Three idler gears in our lathe each run on a fixed stud, and one stud should serve all three places: 900 a year.

Each idler is 10 mm wide and has an oil-soaked bronze bush, 16 mm bore, 20 mm outside, 10 mm long. It turns beside a flat machined boss with an M12 hole square to its face. The thinnest boss is 11.9 mm thick and tapped right through. The stud must keep the idler on, with about 0.2 mm of end play.

Two gears mesh with each idler, and each pushes it with up to 1,300 N at the teeth; together that is at most 2,600 N on the stud, at the middle of the bush. In one place the tightening tool comes in along the stud's axis, through a 20 mm hole in the opposite wall. All three places are splashed with oil.

The stud is an axle, a screw and a retainer in one piece, turned from C45 bar with a ground journal.

The journal is 15.95 mm for the 16 mm bush and 10.2 mm long, which leaves the 10 mm idler its 0.2 mm of play. Its shoulder pulls up against the boss, so this play does not depend on how hard the stud is tightened. A 24 mm head overlaps the 20 mm bush and keeps the idler on.

Below the shoulder are 12 mm of M12 shank, about the thickness of the thinnest boss. The first 2.7 mm are relieved to 9.6 mm so that the shoulder can seat. This is the weakest section: 2,600 N x 7.8 mm / 87 mm³ = 233 N/mm², even without help from the clamped shoulder, and C45 bears that.

An 8 mm hexagon socket in the head lets the key work along the axis, through the 20 mm hole. Spanner flats could not be reached that way.

The part in CadQuery (millimetres):

```python
"""Idler stud."""

import math
import cadquery as cq

RUN = 0.05
END_PLAY = 0.2

journal, long, head = 16, 10, 24
edge = 0.5
flats = 8

r = (journal - RUN) / 2
top = long + 5

# A shaft along z; both ends are chamfered.
pin = (
    cq.Workplane("XZ")
    .polyline([
        (0, -12),
        (6 - edge, -12),
        (6, -12 + edge),
        (6, -2.7),
        (4.8, -2.7),
        (4.8, 0),
        (r, 0),
        (r, long + END_PLAY),
        (head / 2, long + END_PLAY),
        (head / 2, top - edge),
        (head / 2 - edge, top),
        (0, top),
    ])
    .close()
    .revolve(360, (0, 0, 0), (0, 1, 0))
)

hexagon = (
    cq.Workplane("XY")
    .workplane(offset=long)
    .polygon(6, 2 * flats / math.sqrt(3))
    .extrude(top - long)
)

result = pin.cut(hexagon)
```
